A robot's driven rear wheels are spoked like a bicycle's, but their hubs must take torque from a keyed shaft. Distances along the axle count from the wheel's middle.

- Shaft: 14 mm less 0.02 mm for a slip fit, with a parallel key 5 x 5 x 25 at the middle that stands 2 mm proud.
- A steel sleeve, 22 mm outside and 17.1 mm bore, presses on the inner end at 34 mm. An M12 washer presses on the outer end, also at 34 mm. The nut is tightened to 40 N m.
- 36 spokes, 2 mm thick and 141 mm long, crossed three times. They need holes on a 34 mm circle, 18 each side, 26 mm from the middle.
- Peak torque 20 N m.
- Two a year. The wheel must slide off by hand.

Key and clamping decide the metal. At 20 N m the key pushes with 20 / 0.007 = 2,860 N on about 40 mm², or 71 MPa. The nut pulls 40 / (0.2 x 0.012) = 16.7 kN, which the sleeve passes on at about 130 MPa. 6061-T6 takes both and turns easily.

The hub is 68 mm long with a 14 mm reamed bore, chamfered at both ends to find the shaft. The 24 mm barrel leaves 2.7 mm over the 2.3 mm deep keyway, which is broached right through. The ends are 27 mm across, so sleeve and washer sit fully on them.

Two flanges, 41 mm across and 2.4 mm thick, hold the spokes' elbows. That leaves 2.1 mm outside each 2.8 mm hole. The holes are drilled in a jig, because uneven spacing would show as uneven spoke tension.

The part in build123d (millimetres):

```python
"""Rear hub."""

import math
from build123d import *

SIDES = (-1, 1)  # the hub's two ends
NIPPLE_R = 146.5
SPOKES = 36
CROSSES = 3
SPOKE_CIRCLE = 34
SPOKE_HOLE = 2.8
ELBOW = 3.6  # from the flange's middle to the spoke's shank
HUB_HALF, FLANGE_AT, FLANGE, FLANGE_D, HUB_END_D, HUB_NECK = 34, 26, 2.4, 41, 27, 3
REAR_BARREL_D = 24
HUB_LEAD_IN = 0.4
HUB_SEAT_D = 14
WHEEL_KEY = (5, 25, 3, 2.3)


def polar(radius, angle):
    return radius * math.cos(math.radians(angle)), radius * math.sin(math.radians(angle))


def on(point, out, along=None):
    """A place whose z points out of a face."""
    return Plane(point, x_dir=along, z_dir=out).location


def lacing():
    """For each spoke: its hole in the hub, its place, and the place of its nipple."""
    for k in range(SPOKES):
        side, way = (1, -1)[k % 2], (1, -1)[k // 2 % 2]
        hole = Vector(*polar(SPOKE_CIRCLE / 2, k * 360 / SPOKES), side * FLANGE_AT)
        seat = Vector(*polar(NIPPLE_R, (k + 2 * CROSSES * way) * 360 / SPOKES), 0)
        face, knee = Vector(0, 0, side * way), hole
        for _ in range(6):
            run = (seat - knee).normalized()
            out = (face - run * face.dot(run)).normalized()
            knee = hole + out * ELBOW
        yield hole, on(knee, out, run), on(seat, run)


LACING = list(lacing())


def outline(points, radius=0, plane=Plane.XY):
    with BuildSketch(plane) as sketch:
        Polygon(*points, align=None)
        if radius:
            fillet(sketch.vertices(), radius)
    return sketch.sketch


def half_section(*points):
    """A turned piece's outline as (radius, z)."""
    return outline(points, plane=Plane.XZ)


def holes(points, d, depth=30, plane=Plane.XY):
    """Holes at the points of a plane, which reach depth to either side of it."""
    with Locations(*[plane.location * Pos(*p) for p in points]):
        Cylinder(d / 2, 2 * depth, mode=Mode.SUBTRACT)


def keyed_bore(d, key):
    with BuildSketch() as sketch:
        Circle(d / 2)
        Rectangle(d / 2 + key[3], key[0], align=(Align.MIN, Align.CENTER))
    return sketch.sketch


def hub_shell(barrel):
    outer, inner = FLANGE_AT + FLANGE / 2, FLANGE_AT - FLANGE / 2
    end = [(0, HUB_HALF), (HUB_END_D / 2 - 0.5, HUB_HALF), (HUB_END_D / 2, HUB_HALF - 0.5), (HUB_END_D / 2, outer), (FLANGE_D / 2, outer), (FLANGE_D / 2, inner), (HUB_END_D / 2, inner), (HUB_END_D / 2, inner - HUB_NECK), (barrel / 2, inner - HUB_NECK)]
    with BuildPart() as shell:
        revolve(half_section(*end, *[(r, -z) for r, z in end[::-1]]), Axis.Z)
        holes([hole for hole, spoke, nipple in LACING], SPOKE_HOLE, FLANGE)
    return shell.part


with BuildPart() as hub:
    add(hub_shell(REAR_BARREL_D))
    with Locations(*[on((0, 0, s * HUB_HALF), (0, 0, s)) for s in SIDES]):
        CounterSinkHole(HUB_SEAT_D / 2, HUB_SEAT_D / 2 + HUB_LEAD_IN, HUB_HALF, 90)
    extrude(keyed_bore(HUB_SEAT_D, WHEEL_KEY), amount=HUB_HALF, both=True, mode=Mode.SUBTRACT)  # DIN 6885 keyway

result = hub.part
```
